Design the body that holds motor and gear of a robot's shoulder drive together. Heights run along the axis from the housing's face, positive toward the gear.

- Housing: 142 mm bore; on a 158 mm circle, twelve M6 threads and, midway between two of them, a reamed 5 mm hole for a dowel that is pressed into this part; its outside is 186 mm.
- Stator, 115 mm across, from −22 to 12, with a 13 mm wide terminal block at its rear, on the dowel's side. The block stands out to 67.5 mm from the axis, from −18 to −30.
- Shaft seal 48 × 55 × 4 from 13 to 17.
- Ball bearing 45 × 58 × 7 from 27 to 34. It locates the shaft both ways.
- Gear: 140 mm pilot bore. On the 158 mm circle it has holes for the housing's twelve screws and for two more M6, 90° to each side of the dowel. A 5 mm ring with the same holes lies between gear and this part, from 11 to 16.
- A rear shield closes the motor at −25, with four M4 screws on a 126 mm circle.
- The gear's wave generator must run true within 0.03 mm.
- Peak torque 840 Nm. Water must not pass either joint face. The rim is visible.
- 2,000 a year.

The hard demand is running true, so one piece carries both the gear's pilot and the bearing's seat. Both open toward the gear and are turned in one chucking; a separate bearing carrier would add its own fit to the error.

6061-T6 bar is light, leads the stator's heat to the housing and takes a blue anodised finish. The rim is 11 mm thick and 186 mm across. Behind it a barrel of 136 mm passes through the housing's bore, with a wall of about 10 mm round the bonded stator and an 8 mm deep notch for the terminal block.

The bearing sits in a nose that reaches to 37.5 mm, leaving 2 mm of land beyond the snap ring's groove. Twelve through holes let the gear's screws clamp the whole stack to the housing, and two M6 threads hold the gear until then. Each face has an O-ring groove outside the screws. A tick on the rim marks the joint's zero.

CAD program (FreeCAD, mm):

```python
"""Large drive flange. The blue ring: motor housing, front bearing seat and adapter for the gear in one."""

import math
import FreeCAD as App
import Part
from FreeCAD import Vector

PITCH = {4: 0.7}
CLEAR = {6: 6.6}
DRILL_POINT = 140
MILLED_PLAY = 0.06
BOND_GAP = 0.03
BEARING_PLAY = 0.005
GEAR_PLAY = 0.01
BLUE_RING = 11
STEEL_RING = 5
GEAR_SEAT = BLUE_RING + STEEL_RING
PILOT, MOTOR_FLOOR, BEARING_WIDTH, SEAL_WIDTH, SEAL_WALL = 4, 13, 7, 4, 3.5
SHIELD_RIM = 5
SNAP_RING = 1.5
SNAP_RELIEF = 0.3
SNAP_DEPTH = 0.6
SNAP_LAND = 2
DOWEL_PRESS = 0.02
NOTCH_DEPTH = 8
GROOVE_WIDTH = 2
GROOVE_DEPTH = 1.15


class LARGE:
    """One size of joint drive: radii and lengths."""
    ring = 93  # blue and steel ring
    mark = -90  # where the zero marks meet, in degrees
    bore = 71  # seat in the housing
    o_ring = 85.75
    gear_bolts = 79
    gear_screw = 6
    gear_pilot = 70
    brim = 4
    stator = 57.5  # frameless motor
    stator_length = 34
    barrel = 68
    shield_screw = 4
    notch = 14
    journal = 22.5  # hollow shaft and its bearings
    bearing = 29
    front = 27
    dowel = 5

    stator_back = MOTOR_FLOOR - 1 - stator_length
    barrel_end = stator_back - 3
    shield_bolts = barrel - 5
    shoulder = journal + 1.5
    front_top = front + BEARING_WIDTH
    nose = front_top + SNAP_RING + SNAP_LAND


MARK_CUTTER = 3
MARK_DEPTH = 0.8


def polar(r, angle):
    return r * math.cos(math.radians(angle)), r * math.sin(math.radians(angle))


def circle_of(r, count, start=0):
    return [polar(r, start + k * 360 / count) for k in range(count)]


def above(z):
    """A face that looks up."""
    return App.Placement(Vector(0, 0, z), App.Rotation())


def below(z):
    """A face that looks down."""
    return App.Placement(Vector(0, 0, z), App.Rotation(Vector(1, 0, 0), 180))


def traced(outline):
    """The points of a turned outline of (radius, z). A third number at a corner chamfers it."""
    path = []
    for before, here, after in zip(outline[-1:] + outline[:-1], outline, outline[1:] + outline[:1]):
        corner = Vector(here[0], 0, here[1])
        if len(here) == 2:
            path.append(corner)
            continue
        for other in (before, after):
            direction = (Vector(other[0], 0, other[1]) - corner).normalize()
            path.append(corner + direction * here[2])
    return path


def turned(outline):
    """Revolves an outline of (radius, z) about the z axis."""
    path = traced(outline)
    section = Part.Face(Part.makePolygon(path + path[:1]))
    return section.revolve(Vector(0, 0, 0), Vector(0, 0, 1), 360)


def ring(inner, outer, z0, z1):
    return turned([(inner, z0), (outer, z0), (outer, z1), (inner, z1)])


def o_ring_groove(face, radius):
    groove = ring(radius - GROOVE_WIDTH / 2, radius + GROOVE_WIDTH / 2, -GROOVE_DEPTH, 0)
    return groove.transformed(face.toMatrix())


def drill(face, spots, d, depth, core=0, deep=0):
    """Cutters for a set of holes. core and deep are the diameter and full depth of the drill that opens a blind hole."""
    floor = [(0, -depth)]
    if core:
        floor = [(core / 2, -depth), (core / 2, -deep),
                 (0, -deep - core / 2 / math.tan(math.radians(DRILL_POINT / 2)))]
    cutter = turned([(0, 0), (d / 2, 0), (d / 2, -depth), *floor])
    return [cutter.transformed((face * App.Placement(Vector(x, y, 0), App.Rotation())).toMatrix()) for x, y in spots]


def gear_bolts(s):
    return drill(above(BLUE_RING), circle_of(s.gear_bolts, 12, 15), CLEAR[s.gear_screw], BLUE_RING)


def gear_keepers(s):
    """Hold the gear on its flange until the drive is bolted into its housing."""
    return drill(above(BLUE_RING), circle_of(s.gear_bolts, 2, 90), s.gear_screw, BLUE_RING)


def shield_screws(s):
    pitch = PITCH[s.shield_screw]
    depth = round(12 - SHIELD_RIM + 1.6 * pitch, 1)
    return drill(below(s.barrel_end), circle_of(s.shield_bolts, 4, 45), s.shield_screw, depth,
                 s.shield_screw - pitch, depth + 2 * pitch)


def flange_dowel(s):
    d, depth = s.dowel - DOWEL_PRESS, s.dowel + 1.5
    return drill(below(0), [(s.gear_bolts, 0)], d, depth, round(d - 0.2, 1), depth + 1)


def zero_mark(s):
    """A half-round tick, engraved from the edge of a joint's gap. At the axis's zero it lines up with its partner across the gap;
    one motor turn parts them by 3.6 or more."""
    return drill(above(BLUE_RING), [polar(s.ring + MARK_CUTTER / 2 - MARK_DEPTH, s.mark)], MARK_CUTTER, BLUE_RING)


def drive_flange_outline(s):
    """The gear's pilot and the front bearing's seat open to the same side, and are turned in one chucking."""
    seal, edge, pilot = s.shoulder + SEAL_WALL, s.ring, GEAR_SEAT + s.brim - 1
    stator, nest, throat = s.stator + BOND_GAP, s.bearing + BEARING_PLAY, s.shoulder + 2.5
    return [(nest, s.nose, 0.3), (s.bearing + 4, s.nose, 0.5), (s.bearing + 4, pilot), (s.gear_pilot - GEAR_PLAY, pilot, 0.3),
            (s.gear_pilot - GEAR_PLAY, BLUE_RING), (edge, BLUE_RING), (edge, 0), (s.bore - MILLED_PLAY, 0),
            (s.bore - MILLED_PLAY, -PILOT, 0.5), (s.barrel, -PILOT), (s.barrel, s.barrel_end, 0.5), (stator, s.barrel_end, 0.5),
            (stator, MOTOR_FLOOR - 1), (s.stator - 2, MOTOR_FLOOR - 1), (s.stator - 2, MOTOR_FLOOR), (seal, MOTOR_FLOOR, 0.5),
            (seal, MOTOR_FLOOR + SEAL_WIDTH), (throat, MOTOR_FLOOR + SEAL_WIDTH), (throat, s.front), (nest, s.front)]


def drive_flange_holes(s):
    """From the gear's side, and from the motor's."""
    return gear_bolts(s) + gear_keepers(s) + shield_screws(s) + flange_dowel(s)


s = LARGE

flange = turned(drive_flange_outline(s))
for face in (below(0), above(BLUE_RING)):
    flange = flange.cut(o_ring_groove(face, s.o_ring))
flange = flange.cut(Part.makeCylinder(s.bearing + SNAP_DEPTH, SNAP_RELIEF + SNAP_RING, Vector(0, 0, s.front_top - SNAP_RELIEF)))
flange = flange.cut(Part.makeBox(2 * s.notch, s.notch, 2 * NOTCH_DEPTH,
                                 Vector(s.shield_bolts - s.notch, -s.notch / 2, s.barrel_end - NOTCH_DEPTH)))  # for the stator's terminal block
flange = flange.cut(drive_flange_holes(s) + zero_mark(s))

result = flange
Part.show(result)
```
